- Closes the back of a small plug-in bus adapter after its circuit board has gone in. It is not opened again.
- Origin in the seam between shell and lid: x outward from the starter's contact pins, which the adapter plugs onto, y along the adapter, z into the shell, mm.
- The shell is PA6 V0. It offers only two end walls to join to, at y ±9.8 to ±11, from x 4.8 to 15.5; the other two sides are almost wholly open at the seam.
- A cable terminal soldered to the board lies against the lid at z 0, from y −8.5 to 8.5 and from x 6.4 outward.
- When the adapter is unplugged, the starter's three contact pins hold the board back, and the terminal pushes on the lid.
- The starter's side wall stands at x 4.6.
- Up to 20,000 a year, one for each adapter.

Only two short walls can hold this lid, and there is no room for screws in 1.2 mm of wall. It is therefore welded by ultrasound. PA6 V0, the shell's own material, lets the two melt together.

On each end wall's centre line, at y ±10.4, the lid carries a bead 8 mm long and 0.3 mm high. It narrows from 0.6 to about 0.2 mm, so the energy gathers at its crest and melts it first.

Two tongues, 7 mm long and 1.2 mm high, locate the lid along y before the weld. Outward along x they meet the stubs of the shell's outer wall only after 0.6 mm. Inward nothing on shell or lid stops it, and a slip of 0.2 mm would bring it against the starter's side. The welding nest must therefore hold its two long edges flush with the ends of the shell's walls, at x 4.8 and 15.5. Between terminal and shell wall there is 1.3 mm. A tongue 0.9 mm thick fits there, close to the wall and 0.35 mm clear of the terminal.

The plate is 10.7 x 22 x 1.5 mm. It follows the shell's outline and stays 0.2 mm off the starter's side. Its flat inner face backs the terminal when the adapter is pulled off. A plain two-plate injection mould makes it, as nothing is undercut.

The part in build123d (millimetres):

```python
"""Adapter lid."""

from build123d import *

DRAFT = 0.5
ADAPTER_STEP_X = 4.8
ADAPTER_X1 = 15.5
ADAPTER_L = 22
ADAPTER_WALL = 1.2
BEAD_H = 0.3
BUS_X = 10.2
CENTRE = ((0, 0),)


def ways(middle, count, pitch):
    return [middle + (k - (count - 1) / 2) * pitch for k in range(count)]


def pad(start, end, size, spots=CENTRE, taper=DRAFT, plane=Plane.XY, mode=Mode.ADD):
    """Sketches a rectangle or a diameter at each spot on level start, and extrudes it to level end, narrowing by taper."""
    with BuildPart(mode=Mode.PRIVATE) as feature:
        with BuildSketch():
            Rectangle(*size) if isinstance(size, tuple) else Circle(size / 2)
        extrude(amount=abs(end - start), taper=taper)
    way = Rot(180 if end < start else 0, 0, 0)
    with Locations(*[plane.location * Pos(x, y, start) * way for x, y in spots]):
        add(feature.part, mode=mode)


def span(x0, x1, length):
    """Size and spot of a rectangle from x0 to x1."""
    return (x1 - x0, length), [((x0 + x1) / 2, 0)]


with BuildPart() as lid:
    pad(0, -1.5, *span(ADAPTER_STEP_X, ADAPTER_X1, ADAPTER_L))
    pad(0, 1.2, (7, 0.9), [(BUS_X, y) for y in ways(0, 2, ADAPTER_L - 2 * ADAPTER_WALL - 1)])  # locating tongues
    pad(0, BEAD_H, (8, 0.6), [(BUS_X, y) for y in ways(0, 2, ADAPTER_L - ADAPTER_WALL)], taper=35)  # beads that melt in the weld

result = lid.part
```
